A motor's shaft seal needs a hard surface to run on and shelter from coolant. A dealer must be able to change the seal from the front. Positions are from the flange face, positive inward.
- Shaft seat: 40 k5, turning at 2000 rpm.
- Room along the shaft: from the flange face to a circlip at 19.25 mm.
- Lip seal for a 45 mm shaft, 62 x 7, from 10 to 17 mm, with its lip facing outward. It is already in place when this part goes in.
- In front of the seal the bore around is 65 mm, from 6.5 to 10 mm.
- No coolant may creep along the shaft.
- 2,000 a year.

One turned piece does both jobs: a 45 mm sleeve for the lip, and a disc in front that throws coolant off. C45 can be hardened, and the sleeve is ground, since the lip rubs at 4.7 m/s.

The disc is 63 mm across and runs in the 65 mm bore with 1 mm all round. It ends 1 mm before the seal.

The sleeve enters against an outward-facing lip that nobody can see. It therefore tapers to 41.6 mm over its last 3.5 mm and opens the lip gently.

The bore, 39.96 mm, is pressed on the shaft with 0.03 to 0.05 mm of grip, which turns it with the shaft and closes the path beneath. To get it off again, the front has a 47 mm collar with a 2 mm groove behind it for a split puller. The ring is 18.25 mm long, from 1 mm behind the flange face to the circlip.

The part in build123d (millimetres):

```python
"""Running ring. Throws off splashes in front, and carries the lip seal on its sleeve; it is pulled off by its groove to change that seal.
z = 0 is its front face, 1 mm behind the flange face; z points inward."""

from build123d import *

LEAD_IN = 0.5
NOSE_AT = 6.5
FRONT_BEARING, FRONT_BEARING_AT = (40, 80, 18), 21  # 6208: bore, outside, width
REAR_BEARING = (30, 62, 16)
SEAL, SEAL_AT = (45, 62, 7), 10  # DIN 3760
LIP_LEAD_D, LIP_LEAD_L = 41.6, 3.5  # the lead-in of DIN 3760, which opens the lip as the running ring goes in
CLIP_T = 1.75
RING_D, RING_AT, RING_GRIP = 63, 1, 0.05
PULL_COLLAR_D, PULL_COLLAR_T, PULL_GROOVE_D, PULL_GROOVE_W = 47, 1.5, 43, 2  # a split puller grips the ring here
RING_L = FRONT_BEARING_AT - CLIP_T - RING_AT
SHAFT_D = 38
SEAT_GRIP = 0.01  # within k6 on the shaft end and k5 on the bearing seats


def outline(points, plane=Plane.XY):
    """A sketch through the points, with the corners rounded that have a radius."""
    with BuildSketch(plane) as sketch:
        with BuildLine():
            Polyline(*[p[:2] for p in points], close=True)
        make_face()
        for x, y, radius in (p for p in points if len(p) > 2):
            fillet(sketch.vertices().sort_by_distance((x, y, 0))[0], radius)
    return sketch.sketch


def section(points):
    return outline(points, Plane.XZ)


def ring(inner_r, outer_r, z0, z1):
    return section([(inner_r, z0), (outer_r, z0), (outer_r, z1), (inner_r, z1)])


def step_up(r, z, way, chamfer_size=LEAD_IN):
    """The chamfered start of an outside diameter."""
    return [(r - chamfer_size, z), (r, z + way * chamfer_size)]


END_R, FRONT_SEAT_R, REAR_SEAT_R = ((d + SEAT_GRIP) / 2 for d in (SHAFT_D, FRONT_BEARING[0], REAR_BEARING[0]))
RING_BORE_R, RING_FLINGER = FRONT_SEAT_R - RING_GRIP / 2, SEAL_AT - RING_AT - 1
PULL_END = PULL_COLLAR_T + PULL_GROOVE_W
RING_FACE = [*step_up(PULL_COLLAR_D / 2, 0, 1, 0.3), (PULL_COLLAR_D / 2, PULL_END), (RING_D / 2 - 5, PULL_END),
             (RING_D / 2, NOSE_AT - RING_AT), (RING_D / 2, RING_FLINGER)]
RING_SLEEVE = [(LIP_LEAD_D / 2, RING_L), (SEAL[0] / 2, RING_L - LIP_LEAD_L), (SEAL[0] / 2, RING_FLINGER)]
RING_BORE = [(RING_BORE_R + LEAD_IN, RING_L), (RING_BORE_R, RING_L - LEAD_IN), (RING_BORE_R, LEAD_IN), (RING_BORE_R + LEAD_IN, 0)]

with BuildPart() as flinger:
    revolve(section(RING_FACE + RING_SLEEVE[::-1] + RING_BORE), Axis.Z)
    revolve(ring(PULL_GROOVE_D / 2, RING_D / 2, PULL_COLLAR_T, PULL_END), Axis.Z, mode=Mode.SUBTRACT)

result = flinger.part
```
